- Purpose: hold a buoyant glass sphere down in an underwater vehicle, and stop the transponder behind it from rising.
- Datum: the sphere's centre; x aft, y up.
- Sphere 305 mm across. Tape round its middle, 1.5 mm thick, reaches y ±25 and must not be rubbed.
- It lifts with about 100 N, plus the push of a rubber ring under it.
- Plate below: top face at y 14, M6 threads at x ±162.
- Transponder: front edge at x 169, top at y 39.
- Fairing above: inside face at y 166 over the centre, 152 at x 100 and 158 at x −100.
- Cold sea water, 6,000 m; one per vehicle, 20 a year.

A flat arch can do both jobs, so it is routed in one outline from 16 mm HDPE plate. Its inner radius is 152.6 mm, 0.1 over the sphere's, so it bears along an arc and not at one point. The rubber ring, some 850 mm of 8 mm cord at 40 Shore A, is squeezed 14% and pushes back with about 0.9 N/mm, half of it upward: some 380 N. With the lift, each side then carries about 240 N over 10 x 16 mm, or 1.5 MPa, against the 25 or so at which HDPE yields.

Below y 50 the inside opens to 310 mm across, which keeps it off the tape. The feet rise 52 mm from the plate, and an M6 screw runs down through each.

A nose on the aft foot reaches 13.5 mm over the transponder with 0.2 mm of play, so no separate clamp is needed there. A small round relief in the nose's inner corner gives the cutter its run-out. Centred on the corner itself, it would reach x 165.0 and break 0.3 mm into the screw's hole. Its centre therefore lies 2.5 mm aft of the corner, at x 171, which leaves a wall of 2.2 mm. The arch's top, at y 162.6, stays under the fairing.

The model, in build123d:

```python
"""Float arch. It is drawn from one face of the plate, so the sphere's centre lies at z = 8."""

from dataclasses import dataclass
from build123d import *

END_T, RIB_T = 32, 16
TOP_Z = 1121
NOTCH_R = 4
FLOAT_D = 305
TAPE_W = 50
UPPER_FLOAT = (230, 1139)
FLOAT_BORE = 310  # in the top plate
ARCH_T, ARCH_FOOT, ARCH_SCREW_R, ARCH_NOSE = 10, 52, 162, 14  # the arch holds the upper float down, and its nose the transponder
PINGER_X, PINGER_Z, PINGER_D, PINGER_H = 450, 1089, 102, 89
CLEAR = {3: 3.4, 4: 4.5, 5: 5.5, 6: 6.6, 8: 9, 10: 11}
HEAD = {3: 5.5, 4: 7, 5: 8.5, 6: 10, 8: 13, 10: 16}
Y = Vector(0, 1, 0)
STANDING = (Align.CENTER, Align.CENTER, Align.MIN)
SIDES = (-1, 1)


@dataclass
class Bore:
    """A drilled hole: its mouth, its direction, and what is done to it."""

    at: Vector
    along: Vector
    d: float
    depth: float
    through: bool = False
    tap: float = 0
    thread: float = 0
    sink: float = 0
    recess: tuple = ()
    reamed: bool = False


def clear(at, along, m, depth, sunk=False, recess=0):
    """A clearance hole for a screw of size m, countersunk or counterbored if asked."""
    return Bore(Vector(at), Vector(along), CLEAR[m], depth, True, sink=2.3 * m * sunk, recess=(HEAD[m] + 1, recess) if recess else ())


def drill(holes):
    """Cuts the holes in the part that is being built."""
    for h in holes:
        with Locations(Plane(h.at, z_dir=h.along)):
            if h.tap:
                rod(h.tap, -0.5, h.thread + 0.5 * h.through, Mode.SUBTRACT)
            if not (h.tap and h.through):
                rod(h.d, -0.5, h.depth + 0.5 * h.through, Mode.SUBTRACT)
            if h.sink:
                Cone(h.sink / 2, h.d / 2, (h.sink - h.d) / 2, align=STANDING, mode=Mode.SUBTRACT)
            if h.recess:
                rod(h.recess[0], -0.5, h.recess[1], Mode.SUBTRACT)


def rod(d, z0, z1, mode=Mode.ADD):
    """A cylinder along z, from z0 to z1."""
    with Locations((0, 0, min(z0, z1))):
        Cylinder(d / 2, abs(z1 - z0), align=STANDING, mode=mode)


ARCH_BASE = TOP_Z + END_T - UPPER_FLOAT[1]


def arch_holes():
    return [clear((s * ARCH_SCREW_R, ARCH_BASE + ARCH_FOOT, RIB_T / 2), -Y, 6, ARCH_FOOT) for s in SIDES]


r, half, top = FLOAT_D / 2 + 0.1, PINGER_X - UPPER_FLOAT[0] - PINGER_D / 2 - 0.5, ARCH_BASE + ARCH_FOOT
nose = PINGER_Z + PINGER_H - UPPER_FLOAT[1] + 0.2
with BuildPart() as arch:
    with BuildSketch() as outline:
        Circle(r + ARCH_T)
        Rectangle(2 * half, 2 * top)
        fillet(outline.vertices().filter_by(lambda v: abs(v.Y - top) < 0.01 and abs(v.X) < half - 1), NOTCH_R)
        with Locations((half, nose)):
            Rectangle(ARCH_NOSE, top - nose, align=Align.MIN)
        with Locations((half + 2.5, nose)):  # aft of the corner, to leave a wall beside the screw's hole
            Circle(NOTCH_R - 0.5, mode=Mode.SUBTRACT)  # the cutter's run-out
        Circle(r, mode=Mode.SUBTRACT)
        RectangleRounded(FLOAT_BORE, 2 * TAPE_W, NOTCH_R, mode=Mode.SUBTRACT)  # clear of the tape
        with Locations((0, ARCH_BASE)):
            Rectangle(2 * FLOAT_D, FLOAT_D, align=(Align.CENTER, Align.MIN), mode=Mode.INTERSECT)
    extrude(amount=RIB_T)
    drill(arch_holes())

result = arch.part
```
